An upright wall closes the nose of a rover's frame and holds the front ends of four wishbone pivots. Positions are given as sideways from the centreline / up from the floor, in mm.

- Two 30 mm square rails butt against its rear face at ±64 / 232.
- M10 pivot bolts: ±70 / 195 and ±120 / 345. Hard braking brings 1,730 N sideways and 710 N fore-and-aft to each lower bolt, 650 and 380 N to each upper one.
- Welded to the rear face: a steering stop, ±44 wide, at 353 to 359; a tie plate, ±106 wide, at 366 to 371; a shelf, ±48 wide, at 459 to 464.
- M22 charging socket: 0 / 408.
- Brake hose tee, M6: 0 / 256. Hose clips, M5: ±92 / 267.5.
- A spanner from ahead must reach a steering nut 105 mm behind, at 0 / 305. The top of the nut's axis leans 20° to the rear.
- Mud, spray, and hands on the edges. Ten a year.

Everything here meets one plane, so a flat laser-cut plate does the job and places every hole in one cut.

The lower pivots decide the thickness. Their bolts lie 22 mm below the rails' lower faces, so 710 N bends the plate with 15.6 N m. Over the rail's 30 mm width, 5 mm of S355 sees 125 MPa. The sideways 1,730 N presses on the bolt hole with only 35 MPa. The upper bolts stand further out, but the tie plate supports the sheet close beside them.

The outline runs 18 mm outside the pivot holes' centres. At the top it narrows to 116 mm, before its corners are rounded, which leaves 18 mm beside the shelf for its weld.

A window 110 × 60 mm, centred 300 mm above the floor, lets the spanner in. It must be a ring spanner with its head set at 15°, which passes the plate at 315; a flat one would follow the nut's lean and meet the plate at 344, above the window. It lies between the hose tee and the steering stop, and has 15 mm corners. The edges are tumbled before welding, for the hands that meet them.

CAD program (build123d, mm):

```python
"""Front bulkhead, drawn flat: x sideways from the centreline, y up from its foot, which lies 177 above the floor, z to the rear from its front face.

In the sizes below, z is the height above the floor.
"""

import math
from functools import cache
from build123d import *

SIDES = (-1, 1)
CLEAR = {3: 3.4, 4: 4.5, 5: 5.5, 6: 6.6, 8: 9, 10: 10.5, 12: 13}  # ISO 273


def corners(points, radius, closed=False):
    """Straights and arcs through a line of points; radius is one number, or one for each point."""
    points = [Vector(*p) for p in points]
    radii = radius if isinstance(radius, (list, tuple)) else [radius] * len(points)
    turns = []
    for k, p in enumerate(points):
        if not radii[k] or not closed and k in (0, len(points) - 1):
            turns.append([p])
            continue
        back, on = (points[k - 1] - p).normalized(), (points[(k + 1) % len(points)] - p).normalized()
        half = math.radians(back.get_angle(on)) / 2
        run = radii[k] / math.tan(half)
        turns.append([p + back * run, p + (back + on).normalized() * (radii[k] / math.sin(half) - radii[k]), p + on * run])
    edges = []
    for k, turn in enumerate(turns):
        if len(turn) == 3:
            edges.append(Edge.make_three_point_arc(*turn))
        after = turns[(k + 1) % len(turns)][0]
        if (closed or k + 1 < len(turns)) and (after - turn[-1]).length > 1e-6:
            edges.append(Edge.make_line(turn[-1], after))
    return Wire(edges)


def outline(points, radius=0):
    """A flat face with rounded corners."""
    turning = sum(a[0] * b[1] - a[1] * b[0] for a, b in zip(points, [*points[1:], points[0]]))
    if turning < 0:
        points, radius = points[::-1], radius[::-1] if isinstance(radius, (list, tuple)) else radius
    return Face(corners(points, radius, closed=True))


def rod(diameter, z0, z1):
    return Solid.make_cylinder(diameter / 2, abs(z1 - z0), Plane.XY.offset(min(z0, z1)))


def cut(tool, places):
    """Takes the tool out of the part being built, at each place."""
    add([(p if isinstance(p, Location) else Pos(*p)) * tool for p in places], mode=Mode.SUBTRACT)


def holes(diameter, places):
    """Round holes in the sketch being drawn."""
    with Locations(*places):
        Circle(diameter / 2, mode=Mode.SUBTRACT)


def both_sides(points):
    """An outline from its right half."""
    return [*points, *((-x, y) for x, y in points[::-1])]


LOWER_PIVOT, UPPER_PIVOT = (70, 195), (120, 345)  # x, z
BULKHEAD_T = 5
SHELF_HALF = 48
CHARGE_SOCKET_AT, PANEL_HOLE = (0, 408), 22.3  # x, z; 22 mm panel holes
FRONT_HOSE_Z, FRONT_CLIP_X, CLIP_REACH = 256, 92, 11.5  # brake hoses along the front bulkhead; from a clip's hose to its screw
BULKHEAD_TOP = 476
BULKHEAD_FOOT = LOWER_PIVOT[1] - 18
BULKHEAD_EDGE = [(LOWER_PIVOT[0] + 18, BULKHEAD_FOOT), (106, 215), (106, 280), (UPPER_PIVOT[0] + 18, UPPER_PIVOT[1] - 20), (UPPER_PIVOT[0] + 18, UPPER_PIVOT[1] + 18)]
PIVOT_HOLES = [(s * x, z) for x, z in (LOWER_PIVOT, UPPER_PIVOT) for s in SIDES]
BULKHEAD_WINDOW = (110, 60, 300)  # wide, high, at z


def bulkhead_face(top, top_radii):
    radii = [12, 20, 20, 12, 14, *top_radii]
    with BuildSketch() as face:
        add(outline(both_sides([(x, z - BULKHEAD_FOOT) for x, z in BULKHEAD_EDGE + top]), radii + radii[::-1]))
        with Locations((0, -BULKHEAD_FOOT)):
            holes(CLEAR[10], PIVOT_HOLES)
            with Locations((0, BULKHEAD_WINDOW[2])):
                RectangleRounded(*BULKHEAD_WINDOW[:2], 15, mode=Mode.SUBTRACT)
    return face.sketch


@cache
def make_front_bulkhead():
    with BuildPart() as bulkhead:
        extrude(bulkhead_face([(SHELF_HALF + 10, BULKHEAD_TOP)], [20]), BULKHEAD_T)
        cut(rod(PANEL_HOLE, 0, BULKHEAD_T), [(CHARGE_SOCKET_AT[0], CHARGE_SOCKET_AT[1] - BULKHEAD_FOOT)])
        cut(rod(CLEAR[6], 0, BULKHEAD_T), [(0, FRONT_HOSE_Z - BULKHEAD_FOOT)])  # for the hose tee
        cut(rod(CLEAR[5], 0, BULKHEAD_T), [(s * FRONT_CLIP_X, FRONT_HOSE_Z + CLIP_REACH - BULKHEAD_FOOT) for s in SIDES])
    return bulkhead.part


result = make_front_bulkhead()
```
